Layers like this build up the two 3.85 mm cores of a stepping motor's rotor, one on each side of an axial ring magnet of 10.5 mm diameter. All sizes are taken from the shaft's axis. The stator round them has a 12 mm bore and eight poles at 45 degrees, each with 0.3 mm teeth, and the air gap should be 0.05 mm. With two phases, the rotor has to move 1.8 degrees a step and turn at up to 1,000 rpm. The layers must pass over a 4.005 mm bearing seat, then hold on a 4.04 mm length of shaft against 15 mN m. They must also lock to each other. With 20 in each motor, two million are needed a year.

Two phases give four steps to a tooth pitch, so 1.8 degrees calls for 360 / (4 × 1.8) = 50 teeth. At two million a year they are stamped, in M270-35A electrical steel. The sheet is 0.35 mm thick, and eleven layers make the 3.85 mm core: ten of these, and a first one with holes right through in place of the dimples, which parts it from the core before it in the die.

The teeth are 0.3 mm wide, matching the stator's, and 0.35 mm deep once ground, with flanks leaning 4 degrees to the middle line of the gap between them, which leaves the teeth almost parallel. The outside is ground to 11.9 mm js6 once the cores are on the shaft, because stacked punched edges would not keep a 0.05 mm gap. Sheets punched at 11.9 mm would leave nothing to grind, so they are punched at 12 mm, which gives 0.05 mm to grind off all round. The teeth therefore leave the die 0.4 mm deep.

The bore is 4.02 mm. It clears the bearing seat by 0.015 mm and grips the shaft's middle by 0.02 mm. Five half-sheared dimples, 0.8 mm across on a 7.6 mm circle, stand 0.15 mm high and press into pits in the next sheet, so a core leaves the die in one piece.

The model, in CadQuery:

```python
"""Rotor sheet."""

from math import radians, tan
import cadquery as cq

SHEET = 0.35
BORE = 12
TOOTH_W, TOOTH_DEPTH, TOOTH_FLANK = 0.3, 0.35, 4  # the flank's angle in degrees
DIMPLE_D, DIMPLE_H, DIMPLE_GRIP = 0.8, 0.15, 0.01  # half-shears interlock the sheets
AIR_GAP = 0.05
ROTOR_D = BORE - 2 * AIR_GAP  # as ground, once the cores are on the shaft
GRINDING = 0.05  # the punched sheet's stock for it, all round
ROTOR_TEETH = 50
ROTOR_TOOTH_PITCH = 360 / ROTOR_TEETH
ROTOR_DIMPLES, ROTOR_DIMPLE_CIRCLE = 5, 7.6
SHAFT_D = 4
CORE_BORE = SHAFT_D + 0.02  # passes over the journals without scoring them


def gap_corners(radius, pitch, way, past=0.15):
    """The gap between two teeth, about +x; way is 1 in a bore and -1 on a rotor."""
    half, lean = (radius * radians(pitch) - TOOTH_W) / 2, tan(radians(TOOTH_FLANK))
    side = [(radius - way * past, half + past * lean), (radius + way * TOOTH_DEPTH, half - TOOTH_DEPTH * lean)]
    return [*side, *[(x, -y) for x, y in reversed(side)]]


def dimpled(blank, places, first):
    """One sheet of a stack: each peg on its top presses into the pit under the next. The first sheet has holes, and so parts one stack from the next."""
    sheet = blank
    if not first:
        sheet = sheet.union(places.circle(DIMPLE_D / 2).extrude(SHEET + DIMPLE_H))
    return sheet.cut(places.circle((DIMPLE_D - DIMPLE_GRIP) / 2).extrude(SHEET if first else DIMPLE_H))


first = False

gap = cq.Workplane("XY").polyline(gap_corners(ROTOR_D / 2, ROTOR_TOOTH_PITCH, -1)).close().extrude(SHEET).val()
gaps = cq.Workplane("XY").polarArray(0, 0, 360, ROTOR_TEETH).eachpoint(lambda loc: gap.moved(loc), True)

blank = (
    cq.Workplane("XY")
    .circle(ROTOR_D / 2 + GRINDING)
    .circle(CORE_BORE / 2)
    .extrude(SHEET)
    .cut(gaps)
)

places = cq.Workplane("XY").polarArray(ROTOR_DIMPLE_CIRCLE / 2, 0, 360, ROTOR_DIMPLES)
result = dimpled(blank, places, first)
```
